We need a carrying handle for the tail of an 8.7 kg garden robot. One hand lifts it, and the machine then hangs nose down, so the pull runs rearward. Count on 170 N, twice the weight.

Measure from the ground under the wheel axle, y forward. The chassis offers a flat face looking down at height 110, which ends at y -116, with blind screw holes, 11.5 mm deep, for 3.9 × 13 mm thread-forming screws at (±57.6, -110.5) and (±60.5, -100.5). Below that face its rear wall leans from y -93 at the top to y -92 at height 64. Around the handle is the opening of a loose outer cover, 168 mm wide at height 91; the cover shifts 8 mm each way and must not touch. Four fingers in a garden glove have to fit.

Rain, sun and mud; 30,000 a year.

The hand sets the shape: a loop with an opening 100 mm wide and about 37 mm deep between grip and chassis wall. The loop is 142 mm wide at most, so the shifting cover still clears it by 5 mm each side.

PP-GF30, injection moulded, stands the weather. The grip is 12 × 16.5 mm and hollow from below, with a 3 mm top and side walls of about 2.5, so it cools evenly and needs no slide. With 170 N in the middle of a 100 mm span it bends with 4,250 N mm, or about 13 MPa. Its upper edges are rounded. With 18.5 mm free above, gloves are to be tested.

Two hollow towers rise to the chassis face. The pull acts 27 mm below that face and tips the towers about its rear edge. The front screws then carry about 130 N each, little for 10 mm of thread. They go in from below through the open towers.

CAD program (build123d, mm):

```python
"""Handle."""

import math
from build123d import *

WALL, THIN = 3, 2.5
DRAFT, FINE = 1, 0.6  # degrees: on walls, and on ribs and in bores
CLEAR = 4.3
CORNER = WALL / 2  # radius in the inside corners of mouldings
SHELF_Z = 110
BACK_Y = -92
HANDLE_Z, HANDLE_TOP, HANDLE_ROUND = 75, 91.5, 2.5
HANDLE = [(61, -141, 14), (71, BACK_Y - 1.3, 1)]
HANDLE_HOLE = [(50, -129, 5), (50, -70, 1)]
TOWER = [(50.5, -121, 3), (63.5, -121, 3), (70, BACK_Y - 1.6, 1), (50.5, BACK_Y - 1.6, 1)]
HANDLE_SCREWS = [(57.6, -110.5), (60.5, -100.5)]
CUT = Mode.SUBTRACT


def tan(degrees):
    return math.tan(math.radians(degrees))


def both(half):
    """Half a line or outline, with its mirror image."""
    return [*half, *((-p[0], *p[1:]) for p in half[::-1] if p[0])]


def pair(x, *rest):
    return [(x, *rest), (-x, *rest)]


def outline(corners, grow=0, z=0):
    """A polygon with rounded corners, grown by so much all round."""
    points = [Vector(c[0], c[1], z) for c in corners]
    turn = math.copysign(1, sum(a.cross(b).Z for a, b in zip(points, points[1:] + points[:1])))
    ends = []
    for k, (corner, p) in enumerate(zip(corners, points)):
        a, b = (p - points[k - 1]).normalized(), (points[(k + 1) % len(points)] - p).normalized()
        bend = math.atan2(a.cross(b).Z, a.dot(b))
        out = (a + b).cross(Vector(0, 0, turn)).normalized()
        p += out * (grow / math.cos(bend / 2))
        r = max(corner[2] + grow * math.copysign(1, bend * turn), 0.3) if len(corner) > 2 else 0
        reach, sag = r * abs(math.tan(bend / 2)), r * (1 / math.cos(bend / 2) - 1)
        ends.append((p - a * reach, p - out * sag * math.copysign(1, bend * turn), p + b * reach) if r else (p,))
    edges = []
    for here, after in zip(ends, ends[1:] + ends[:1]):
        if len(here) > 1:
            edges.append(Edge.make_three_point_arc(*here))
        edges.append(Edge.make_line(here[-1], after[0]))
    return Wire(edges)


def block(corners, z0, z1, draft=DRAFT, grow=0):
    """An outline drawn from z0 to z1, narrowing on its way by the draft."""
    return Solid.make_loft([outline(corners, grow, z0), outline(corners, grow - abs(z1 - z0) * tan(draft), z1)], ruled=True)


def peg(d, z0, z1, draft=FINE):
    """A round boss or core pin, d across at z0, narrowing toward z1 by the draft."""
    plane = Plane((0, 0, z0), x_dir=(0.6, 0.8, 0), z_dir=(0, 0, math.copysign(1, z1 - z0)))
    length = abs(z1 - z0)
    return Solid.make_cone(d / 2, d / 2 - length * tan(draft), length, plane) if draft else Solid.make_cylinder(d / 2, length, plane)


def rounded(body, end, r=CORNER):
    """A body with the edges at its foot (0) or its top (-1) rounded."""
    return body.fillet(r, body.edges().group_by(Axis.Z)[end])


def handle_screws():
    return [place for screw in HANDLE_SCREWS for place in pair(*screw)]


towers = [[(side * x, y, r) for x, y, r in TOWER] for side in (1, -1)]
with BuildPart() as handle:
    add(block(both(HANDLE), HANDLE_Z, HANDLE_TOP))
    add(block(both(HANDLE_HOLE), HANDLE_Z - 1, HANDLE_TOP + 1, -DRAFT), mode=CUT)
    fillet([edge for edge in handle.edges().group_by(Axis.Z)[-1] if edge.center().Y < HANDLE[1][1] - 2], HANDLE_ROUND)
    add([block(tower, HANDLE_TOP - HANDLE_ROUND - 1, SHELF_Z, DRAFT, -0.4) for tower in towers])
    channel = block(both([HANDLE[0], (*HANDLE[1][:2], THIN + 2)]), HANDLE_Z - 1, HANDLE_TOP - WALL, DRAFT, -THIN) - block(both(HANDLE_HOLE), HANDLE_Z - 2, HANDLE_TOP, -DRAFT, THIN - 0.2)
    add([rounded(channel.solid(), -1, THIN / 2), *(block(tower, HANDLE_TOP - 6, SHELF_Z - WALL, FINE, -THIN - 0.3) for tower in towers)], mode=CUT)  # cored from below
    with Locations(*handle_screws()):
        add(peg(CLEAR, SHELF_Z + 1, SHELF_Z - WALL - 1), mode=CUT)

result = handle.part
```
